An operator in work gloves presses this hand lever to draw a sprung plunger and free a lifter's turning frame. The lever drives a cross shaft whose end is 11.95 mm in diameter with two flats 9 mm apart. That end stands 7.8 mm proud of a 15.5 mm shoulder and has an M5 thread in its face for a screw and a 15 mm washer. At rest the flats lie level, fore and aft. A bought knob with an M8 stud 8 mm long belongs in front of and above the shaft, at 45 degrees, and moves down through 37 degrees. The plunger's spring asks for up to 0.55 N m at the shaft, and the hand force should stay near 10 N. Site dust and rain reach it. Yearly need: 600.

Hand force sets the length. With the knob 47 mm forward and 47 mm up, the radius is 66 mm and the force is 0.55 / 0.066 = 8 N.

The part is flat, so S355 plate cut by laser gives the outline and the driving hole in one pass. The hole copies the shaft's two flats with 0.3 mm of play, which needs no key or broach. At 8 mm thick, the plate stands 0.2 mm beyond the shaft's end. The screw and washer therefore clamp the lever against the shoulder instead of bottoming on the shaft. Ordinary 8 mm plate may be only 7.5 mm thick, which would leave the lever loose, so the plate is to be ordered with no minus tolerance (EN 10029 class C). The same 8 mm takes the whole stud of the knob in a tapped M8 hole.

The outline is two round ends joined by tangents. The shaft end is 24 mm wide and leaves almost 6 mm round the hole; the knob end is 22 mm wide.

Bare S355 rusts in the rain, so the lever is to be painted, with the M8 thread masked. A film of 0.08 mm on each flat of the driving hole still leaves 0.14 mm of the play.

CAD program (CadQuery, mm):

```python
"""Rotation lever.

The origin is on the shaft's axis, at its shoulder. x points to the lifter's front, y up and z outward along the shaft.
"""

from math import acos, atan2, cos, degrees, hypot, radians, sin
import cadquery as cq

M8 = 8

INDEX_LEVER_T, INDEX_LEVER_W, INDEX_KNOB = 8, 24, (47, 47)
DRIVE_D = 12
DRIVE_FLATS = 9
DRIVE_PLAY = 0.3


def polar(radius, angle, center=(0, 0)):
    return center[0] + radius * cos(radians(angle)), center[1] + radius * sin(radians(angle))


def drive_hole(depth):
    flats = cq.Workplane("XY").rect(2 * DRIVE_D, DRIVE_FLATS + DRIVE_PLAY).extrude(depth)
    return cq.Workplane("XY").circle((DRIVE_D + DRIVE_PLAY) / 2).extrude(depth).intersect(flats)


def link_outline(r0, tip, r1):
    """Two circles, one at the origin and one at tip, with their common tangents."""
    heading, spread = degrees(atan2(tip[1], tip[0])), degrees(acos((r0 - r1) / hypot(*tip)))
    return (
        cq.Workplane("XY")
        .moveTo(*polar(r0, heading + spread))
        .threePointArc(polar(r0, heading + 180), polar(r0, heading - spread))
        .lineTo(*polar(r1, heading - spread, tip))
        .threePointArc(polar(r1, heading, tip), polar(r1, heading + spread, tip))
        .close()
    )


lever = (
    link_outline(INDEX_LEVER_W / 2, INDEX_KNOB, INDEX_LEVER_W / 2 - 1)
    .extrude(INDEX_LEVER_T)
    .cut(drive_hole(INDEX_LEVER_T))
    .cut(cq.Workplane("XY").center(*INDEX_KNOB).circle(M8 / 2).extrude(INDEX_LEVER_T))
)

result = lever
```
